Two folding blades turn on upright pivots on top of a drone motor. This part holds the pivots' upper ends. Heights are from the rotor cap's top face, positions from the shaft's axis.

- Pivots at x = ±33. On each, a steel bush 7.8 mm across stands from 2 to 11.2 mm, and an M5 bolt from above passes through it into the cap.
- Blade eyes are 25 mm across and lie between washers under this part.
- The shaft's head is 16 mm across and 3 mm high. The cap has M3 threads at (±9.5, ±9.5).
- Blades fold 90° either way. Near the eye their necks reach 11 mm to either side of the blade's line.
- At 3,840 rpm each blade pulls outward with 1.6 kN, half of it at the bush's upper end. The rotor lifts up to 170 N.
- Spray and hosing; 12,000 a year.

The two blades pull against each other, so the part is first a strap between the pivots. I make it 89 × 23 mm and 5.8 mm thick. Beside the bolt hole about 90 mm² is left, and half of one blade's pull, 0.8 kN, gives 9 MPa there.

Between the pivots it deepens into a block, whose bosses reach down to the cap and take four M3 screws. A 16.5 mm recess drops over the shaft's head and centres it. The block stays within 18 mm of the axis towards the pivots. A folding blade comes nearest with its eye, at 33 - 12.5 = 20.5 mm, so it passes with 2.5 mm to spare.

A die casting in A380 suits 12,000 a year, and all holes are cored with draft, so nothing is machined. The 5.8 mm pivot holes narrow to about 5.2 mm at the bush, where the M5 bolt needs guiding. Pockets and a 15 mm well in the top take out weight. Paint protects it from spray.

The model, in CadQuery:

```python
"""Propeller plate. The rotor cap's top face, the brief's zero for heights, is at z = 79."""

from math import radians, tan
import cadquery as cq

CAP_TOP = 79
PAD_TOP = 81
PIVOT_X, PLATE_TOP, PLATE_BLOCK, PLATE_SEAT = 33, 96, 84, 87
PLATE_SCREWS = [(x, y) for x in (-9.5, 9.5) for y in (-9.5, 9.5)]
EYE_T = 8
WASHER_T = 0.5
BLADE_PLAY = 0.2
PLATE_Z = PAD_TOP + 2 * WASHER_T + EYE_T + BLADE_PLAY
Z = cq.Vector(0, 0, 1)


def lean(height, degrees):
    return height * tan(radians(degrees))


def oblong(length, width, corner, *steps):
    """A block with round corners through (z, less) steps, drawn in by `less` all round."""
    sections = [
        cq.Sketch()
        .rect(length - 2 * less, width - 2 * less)
        .vertices()
        .fillet(corner - less)
        .moved(cq.Location((0, 0, z)))
        for z, less in steps
    ]
    return cq.Workplane("XY").placeSketch(*sections).loft(ruled=True)


def inset(points, by):
    """An anticlockwise outline with each side moved inward."""
    moved = []
    for a, b, c in zip(points[-1:] + points[:-1], points, points[1:] + points[:1]):
        m, n = (cq.Vector(p[1] - q[1], q[0] - p[0], 0).normalized() for p, q in ((a, b), (b, c)))
        shift = (m + n) * (by / (1 + m.dot(n)))
        moved.append((b[0] + shift.x, b[1] + shift.y))
    return moved


def both_sides(half):
    return half + [(-x, y) for x, y in half[::-1]]


def tapered(points, *steps):
    """A prism through (z, inset) steps."""
    wires = [cq.Wire.makePolygon([cq.Vector(x, y, z) for x, y in inset(points, by)], close=True) for z, by in steps]
    return cq.Workplane(obj=cq.Solid.makeLoft(wires, True))


def boss(at, way, d, length, draft):
    """A round that starts d across and narrows along its way."""
    return cq.Workplane(obj=cq.Solid.makeCone(d / 2, d / 2 - lean(length, draft), length, cq.Vector(*at), way))


centre = both_sides([(11, -16), (18, -11.5), (18, 11.5), (11, 16)])
plate = (
    oblong(2 * PIVOT_X + 23, 23, 11.4, (PLATE_Z, 0), (PLATE_Z + 3, 0.15), (PLATE_TOP, 3.5))
    .union(tapered(centre, (PLATE_BLOCK, 0.25), (PLATE_Z, 0), (PLATE_TOP - 1, 0.2), (PLATE_TOP, 1.2)))
    .union(boss((0, 0, PLATE_BLOCK), -Z, 21, PLATE_BLOCK - CAP_TOP, 3))
)
for x, y in PLATE_SCREWS:
    plate = plate.union(boss((x, y, PLATE_BLOCK), -Z, 7.6, PLATE_BLOCK - CAP_TOP, 3))
for x, y in PLATE_SCREWS:
    plate = plate.cut(boss((x, y, PLATE_TOP), -Z, 6.8, PLATE_TOP - PLATE_SEAT, 2.5))
    plate = plate.cut(boss((x, y, PLATE_SEAT), -Z, 4.1, PLATE_SEAT - CAP_TOP, 2.5))
plate = plate.cut(boss((0, 0, CAP_TOP), Z, 16.5, 4, 3))  # pilot on the shaft's head
plate = plate.cut(boss((0, 0, PLATE_TOP), -Z, 15, 11, 3))

pocket_steps = (PLATE_SEAT, lean(PLATE_TOP - PLATE_SEAT, 3)), (PLATE_TOP, 0)
for side in (-1, 1):
    plate = plate.cut(boss((side * PIVOT_X, 0, PLATE_TOP), -Z, 5.8, PLATE_TOP - PLATE_Z, 3))
    for x, y, length, width in ((0, 11.5, 8.6, 4.4), (12.4, 0, 6.2, 8.6)):  # lightening pockets
        plate = plate.cut(oblong(length, width, 1.5, *pocket_steps).translate((side * x, side * y, 0)))

result = plate
```
